- One of two equal rails that close the front of a drone's cargo cage and stop a carton from sliding out.
- Datum: midway between two upright M6 bolts, which hold the rail at 229 mm to the left and right.
- The carton's front face is 59 mm ahead of the bolts' line and reaches 184 mm to each side.
- The other rail lies 45 mm above or below. Round cross rods with M3 threads in their ends join the two; their places are free.
- Load: 400 N forwards if the aircraft tips onto its nose, half on each rail.
- It stays bolted on in service. Outdoors, and light.
- 24 a year.

The rail has to reach round the carton's end and come back to two bolts. A flat U does that in one piece, cut by laser from 2 mm 7075-T6, so nothing is bent or welded. Bare 7075 corrodes outdoors, so the rail is anodised after cutting.

The bar across the front is 14 mm deep. Its inner edge lies 66 mm ahead of the bolts, 7 mm clear of the carton. With 200 N spread over the carton's width, the moment at the middle is 100 N × 137 mm = 13.7 N·m. On 65 mm³ that makes about 210 MPa, under half the yield of 7075-T6. The load lies in the sheet's plane, where 2 mm is stiff; sideways, the cross rods hold the two rails apart and steady.

There are seven 3.4 mm rod holes: five along the bar and one in each side limb, so the limbs are braced as well. Each limb ends in a 16 mm eye with a 6.2 mm hole for its bolt. The bar's outer corners are rounded to 8 mm.

CAD program (CadQuery, mm):

```python
"""Front gate plate."""

import cadquery as cq

BOTH = (1, -1)
CLEAR = {3: 3.4, 4: 4.5, 5: 5.5, 6: 6.6}
THIN = 2
POST_X = 229
GATE_OUT = 73
GATE_BAR = 14
RUNG_X = (0, 117, -117, 211, -211)
END_RUNG = (221, -34)


def mirrored(half):
    """The corners of a right half, and those of the left after them."""
    return half + [(-x, y) for x, y in half[::-1]]


FRONT_RUNGS = [(x, -GATE_OUT) for x in RUNG_X] + [(i * END_RUNG[0], END_RUNG[1]) for i in BOTH]
EYES = [(i * POST_X, 0) for i in BOTH]

last, front, back = max(RUNG_X), -GATE_OUT - GATE_BAR / 2, -GATE_OUT + GATE_BAR / 2

# A flat U round the carton's end
plate = (
    cq.Workplane("XY")
    .polyline(mirrored([(last + 8, front), (POST_X + 7, 0), (POST_X - 7, 0), (last - 5, back)]))
    .close()
    .extrude(THIN)
)
plate = plate.edges("|Z").filter(lambda e: abs(e.Center().y - back) < 0.01).fillet(6)  # inner corners
plate = plate.edges("|Z and <Y").fillet(8)  # outer corners

# An eye at each bolt
plate = plate.union(cq.Workplane("XY").pushPoints(EYES).circle(8).extrude(THIN))

result = (
    plate.faces(">Z")
    .workplane(origin=(0, 0, THIN))
    .pushPoints(EYES)
    .hole(6.2)
    .faces(">Z")
    .workplane(origin=(0, 0, THIN))
    .pushPoints(FRONT_RUNGS)
    .hole(CLEAR[3])
)
```
